Two slanting props hold up a shelf for 250 kg wire drums on a robot's column. Each starts on the face of an upright back plate, centred on a 12 mm vent hole 151 mm below the shelf's underside, 52 mm above the plate's lower edge and 35 mm from its side edge, and must land on the near side of a cross tube 275 mm away, which is 80 mm high with 8 mm corners and touches the shelf. With the drum at the outer edge each prop carries about 1.9 kN vertically. 120 a year.

I aim for the middle of the cross tube's side, 40 mm below the shelf. The rise is then 151 − 40 = 111 mm over 275 mm, which is 22°. At that slope 1.9 kN of lift means 1.9 / sin 22° = 5 kN along the prop.

Square hollow section 50 × 50 × 4 mm in S235 has 695 mm², so the stress is 7 N/mm². The section is chosen for its joints. Cut at 22°, its end is 54 mm high and sits on the 64 mm of flat between the cross tube's corners, with 5 mm above and below for the weld. At the back plate 10 mm remain to the side edge.

Both faces it meets are upright, so the two mitres are parallel and the saw is set once. The length along the axis is 297 mm. Welding closes the tube, and the back plate's hole vents it.

The part in OpenSCAD (millimetres):

```openscad
// Shelf strut, drawn with its axis level along x, from the centre of the back plate's vent hole; in place, x rises at 22 degrees toward the cross tube.

$fn = 96;

COLUMN_Y = 292;
TUBE = 50;
TUBE_WALL = 4;
SHELF_PLATE = [215, 440, 8];
SHELF_JOIST_Y = 600;
STRUT_ANGLE = 22;
STRUT_L = (SHELF_JOIST_Y - TUBE / 2 - COLUMN_Y - SHELF_PLATE[2]) / cos(STRUT_ANGLE);

module oblong(w, h, r) {
    offset(r = r) offset(delta = -r) square([w, h], center = true);
}

module box_tube(w, h, wall, r, start, end) {
    translate([0, 0, start])
        linear_extrude(end - start)
            difference() {
                oblong(w, h, r);
                oblong(w - 2 * wall, h - 2 * wall, r - wall);
            }
}

module frame_tube(start, end) {
    box_tube(TUBE, TUBE, TUBE_WALL, 2 * TUBE_WALL, start, end);
}

lean = TUBE / 2 * tan(STRUT_ANGLE);

module strut() {
    intersection() {
        // sketched in (y, z), drawn toward +x
        rotate([90, 0, 90])
            frame_tube(-TUBE, STRUT_L + TUBE);
        // sketched in (x, z), drawn along y
        rotate([90, 0, 0])
            linear_extrude(2 * TUBE, center = true)
                polygon([
                    [-lean, -TUBE / 2],
                    [STRUT_L - lean, -TUBE / 2],
                    [STRUT_L + lean, TUBE / 2],
                    [lean, TUBE / 2]
                ]);
    }
}

strut();
```
